All places are x/z in mm, from the cabinet's left edge and the bench.

- Job: upright carrier for pumps and valves in a benchtop liquid system. At most 12 kg.
- Room: x 4 to 716, z 29 to 854.
- Three 5 kg pumps enter from the rear. Bodies 100 × 50 at 315/255, 485/255, 88/435; M6 at ±57/±56 round each.
- Seven 2 kg valve drives leave rearward, 60 wide, reaching from −64 to +120 along x from 104/130, 310/130, 495/130, 570/473, 570/554, and along z from 270/470, 420/480. Their carriers take M4 at ±42 along, ±35 across.
- Frames: M4 at x 16 and 704, z 70, 315, 570, 815; also 220/45, 500/45.
- Column and trap posts, M6: 563/513.5, 587/513.5, 560/428, 584/428, 270.5/803, 307.5/803. A post's foot may see 7.2 N m.
- Front shell, M5 screws from the rear: 180/330, 180/560, 180/700, 685/830, 318/435, 318/505, 372/450, 372/510, 468/450, 468/510, 560/604, 680/604, 680/400, and at z 80 x 60, 210, 360, 510, 660.
- Guard posts, M4 screws from the rear: 467/530, 467/392, 658/513, 670/433. Bracket of a valve on the right wall, M5: 618/744, 618/772.
- Six boards at 205/785, 360/785, 515/785, 265/670, 420/670, 575/670; M3 at 0 and ±70 along x, ±45 along z.
- Reached from the rear: controls within x 27 to 113, z 566 to 756; mixer drive, 54 across, at 372/383, its lead to the left.
- Sensor leads, in grommets for 22 mm holes: 400/325, 166/445, 575/348, 676/644, 640/604, 474/600.
- Liquid forces close inside pumps and valves.
- 120 a year.

Mass and thread length settle this plate. In 8 mm aluminium 6061-T6 it weighs about 10 kg after its windows are cut; in steel of that thickness it would be near 29 kg. Eight millimetres also give M6 eight full turns, so pumps and posts screw straight into the plate without nuts.

The outline, 706 by 819 mm, and all windows are laser cut. The screw holes are drilled and tapped in a jig, since they set where pumps and valves stand.

Each pump gets a window 1.5 mm clear all round its body. Each valve drive gets one of 191 by 62 mm, so that it can be drawn out to the rear. The drives at 310/130 and 495/130 stand almost end to end, and their two windows would overlap, so they share one of 376 mm. Between the two column valves at the right a 19 mm bridge remains. Further windows and holes serve controls, mixer, boards and cables.

The model, in build123d:

```python
"""Mounting plate. x is the brief's x and y the brief's z, up from the bench; the rear face lies on z = 0, and z points to the user."""

import math
from build123d import *

CLEAR = {2.5: 2.9, 3: 3.4, 4: 4.5, 5: 5.5, 6: 6.6, 10: 11}
WIDTH = 720
BOTTOM = 25
TOP = 858
FACE = 0
PAD = 40
GROUND = 48
PLINTH = -40
PLATE_T = 8
BOSSES = {  # the front shell's, by piece: depth of the shell's face there, then x and z of each screw. They stand near the valves, to hold the shell firm there
    "Short boss": (GROUND, [(180, 330), (180, 560), (180, 700), (685, 830)]),
    "Face boss": (FACE, [(318, 435), (318, 505), *((x, z) for x in (372, 468) for z in (450, 510)), (560, 604), (680, 604), (680, 400)]),
    "Long boss": (PLINTH, [(WIDTH / 2 + 150 * k, 80) for k in range(-2, 3)])}
MID_X = WIDTH / 2
LIP_X = 16
PLATE_SCREWS_Z = [70, 315, 570, 815]
BASE_SCREWS_X, BASE_SCREWS_Z = [MID_X - 140, MID_X + 140], BOTTOM + 20
PLATE_INSET = 7
PUMPS = {"pump A": (315, FACE, 255), "pump B": (485, FACE, 255), "sample pump": (88, PAD, 435)}
GUIDE_W = 100
GUIDE_H = 50
MOUNT_X = 57
MOUNT_Z = 56
NEMA23 = dict(side=56.4, length=76, pitch=47.14, hole=5.1, deep=5, pilot=38.1, boss=1.6, shaft=8, reach=21, flat=7.5)
NEMA24 = {**NEMA23, "side": 60, "length": 56, "shaft": 6.35, "flat": 5.85}
DRAIN_T = 8
BACKING_T = 2
PROUD = DRAIN_T + BACKING_T  # the housing's face is level with the shell's
HOUSING_H = 88
FLANGE_W = NEMA24["side"]
INLET_Z = 130
FRONT_VALVES = {  # the brief's x, depth of the shell's face there, the brief's z, turn
    "sample inlet": (104, PLINTH, INLET_Z, 0), "inlet A": (310, PLINTH, INLET_Z, 0), "inlet B": (495, PLINTH, INLET_Z, 0),
    "trap valve": (270, FACE, 470, 90), "sample valve": (420, FACE, 480, 90),
    "column inlet": (570, FACE, 473, 0), "column outlet": (570, FACE, 554, 0)}
DRIVE_X, DRIVE_W = (-67, 124), FLANGE_W + 2  # the window in the mounting plate that a drive comes out by
CARRIER_SCREWS = [(x, y) for x in (-42, 42) for y in (-35, 35)]
WALL_VALVE = (170, 758)  # depth and height on the right wall
BRACKET_SCREWS = [(24, -14), (24, 14)]
CELL_D = 42
CELL_SCREWS = [(0, -13), (0, 13)]
ELBOW_SCREWS = [(-10, 10), (10, -10)]  # of a cell whose two ports stand square to each other
JUNCTIONS = {"system": (400, FACE, 258), "sample": (166, PAD, 445)}
AFTER_AT = (543, 640)
UNION_L = 12
GAUGE_SCREWS = [(-18, 8.5), (18, -8.5)]
CELLS = {  # the brief's x and z, turn, screws
    "air": (430, 644, 160, ELBOW_SCREWS), "pH": (474, 600, -15, ELBOW_SCREWS), "after": (*AFTER_AT, 0, CELL_SCREWS),
    "conductivity": (AFTER_AT[0] + CELL_D + UNION_L, AFTER_AT[1], 0, CELL_SCREWS), "UV": (676, 644, 180, ELBOW_SCREWS), "before": (575, 348, 0, GAUGE_SCREWS)}
TNC_AT = (640, 604)
UPPER_PORTS = (575, 518.5)
LOWER_PORTS = (572, 428)
PORT_PLATE_SCREWS = [(-12, -5), (12, -5)]
COLUMN_BLOCK_SCREW = (12, 10)
MIXER_AT = (372, 383)
MIXER_D = 54
TRAP_AT = (289, 0, 783)
TRAP_SCREWS = [(-18.5, 20), (18.5, 20)]
GUARD_POSTS = [(467, 530), (467, 392), (658, 513), (670, 433)]
BOARD_L = 150
BOARD_W = 100
BOARD_HOLES = [(x * (BOARD_L / 2 - 5), y * (BOARD_W / 2 - 5)) for x in (-1, 0, 1) for y in (-1, 1)]
DRIVERS, CONTROLLER, MONITOR = [(205, 785), *((265 + 155 * k, 670) for k in range(3))], (360, 785), (515, 785)
WAY_D = 22  # grommeted cable holes
SENSOR_WAYS = {"system": (400, 325), "sample": JUNCTIONS["sample"][::2], "before": CELLS["before"][:2], "UV": CELLS["UV"][:2], "pH": TNC_AT, "cells": CELLS["pH"][:2]}
CONTROL_WINDOW = (27, 113), (566, 756)  # in the mounting plate: buttons, lamps and their nuts are reached from the rear
DOWN = (Align.CENTER, Align.CENTER, Align.MAX)


def square(pitch):
    return [(x * pitch / 2, y * pitch / 2) for x in (-1, 1) for y in (-1, 1)]


def drilled(d, depth):
    Cylinder(d / 2, depth, align=DOWN, mode=Mode.SUBTRACT)


def pierce(holes, t):
    """Round holes through sheet on z = 0, from {diameter: places}."""
    for d, places in holes.items():
        with Locations(*[(x, y, t) for x, y in places]):
            drilled(d, t)


def windows(openings):
    """The sketch of (x, y, length, width, corner radius) openings."""
    with BuildSketch() as cut:
        for x, y, length, width, r in openings:
            with Locations((x, y)):
                RectangleRounded(length, width, r)
    return cut.sketch


def turned(point, angle):
    c, s = math.cos(math.radians(angle)), math.sin(math.radians(angle))
    return point[0] * c - point[1] * s, point[0] * s + point[1] * c


BLOCK_PAIR = [(-1, 180), (1, 0)]  # side, turn
STAYS = {"Port stay": (FACE, [*((UPPER_PORTS[0] + a, UPPER_PORTS[1] + b) for a, b in PORT_PLATE_SCREWS), *((LOWER_PORTS[0] + s * COLUMN_BLOCK_SCREW[0], LOWER_PORTS[1]) for s, _ in BLOCK_PAIR)]),
         "Trap stay": (GROUND, [(TRAP_AT[0] + x, TRAP_AT[2] + z) for x, z in TRAP_SCREWS])}
BOSS_PLACES = [place for _, places in BOSSES.values() for place in places]
BRACKET_X = WIDTH + PROUD - HOUSING_H
CARRIER_TAPS = [(x + a, z + b) for x, _, z, turn in FRONT_VALVES.values() for place in CARRIER_SCREWS for a, b in [turned(place, turn)]]
FRAME_BOLTS = [(x, z) for x in (LIP_X, WIDTH - LIP_X) for z in PLATE_SCREWS_Z] + [(x, BASE_SCREWS_Z) for x in BASE_SCREWS_X]
PLATE_OUTLINE = (MID_X, (BOTTOM + TOP) / 2, WIDTH - 2 * PLATE_INSET, TOP - BOTTOM - 2 * PLATE_INSET, 8)


def between(xs, ys, r):
    return sum(xs) / 2, sum(ys) / 2, xs[1] - xs[0], ys[1] - ys[0], r


def drive_window(first, last=None):
    """For one valve drive, or for two that stand end to end."""
    x, _, z, turn = FRONT_VALVES[first]
    length = DRIVE_X[1] - DRIVE_X[0] + FRONT_VALVES[last or first][0] - x
    a, b = turned((DRIVE_X[0] + length / 2, 0), turn)
    return x + a, z + b, *((DRIVE_W, length) if turn else (length, DRIVE_W)), 3


PLATE_WINDOWS = [*((x, z, GUIDE_W + 3, GUIDE_H + 3, 4) for x, _, z in PUMPS.values()), drive_window("inlet A", "inlet B"),
                 *(drive_window(name) for name in FRONT_VALVES if not name.startswith("inlet")), between(*CONTROL_WINDOW, 10),
                 (MIXER_AT[0] - 10, MIXER_AT[1], MIXER_D + 24, MIXER_D + 4, 28)]  # the mixer's drive comes out to the rear with its lead
PLATE_HOLES = {CLEAR[5]: BOSS_PLACES, CLEAR[4]: FRAME_BOLTS + GUARD_POSTS, WAY_D: list(SENSOR_WAYS.values())}
PLATE_TAPS = {3: [(x + a, z + b) for x, z in [*DRIVERS, CONTROLLER, MONITOR] for a, b in BOARD_HOLES],
              4: CARRIER_TAPS, 5: [(BRACKET_X - a, WALL_VALVE[1] + b) for a, b in BRACKET_SCREWS],
              6: [(x + a * MOUNT_X, z + b * MOUNT_Z) for x, _, z in PUMPS.values() for a, b in square(2)] + [place for _, places in STAYS.values() for place in places]}

with BuildPart() as plate:
    extrude(windows([PLATE_OUTLINE]), PLATE_T)
    extrude(windows(PLATE_WINDOWS), PLATE_T, mode=Mode.SUBTRACT)
    pierce(PLATE_HOLES, PLATE_T)
    pierce(PLATE_TAPS, PLATE_T)

result = plate.part
```
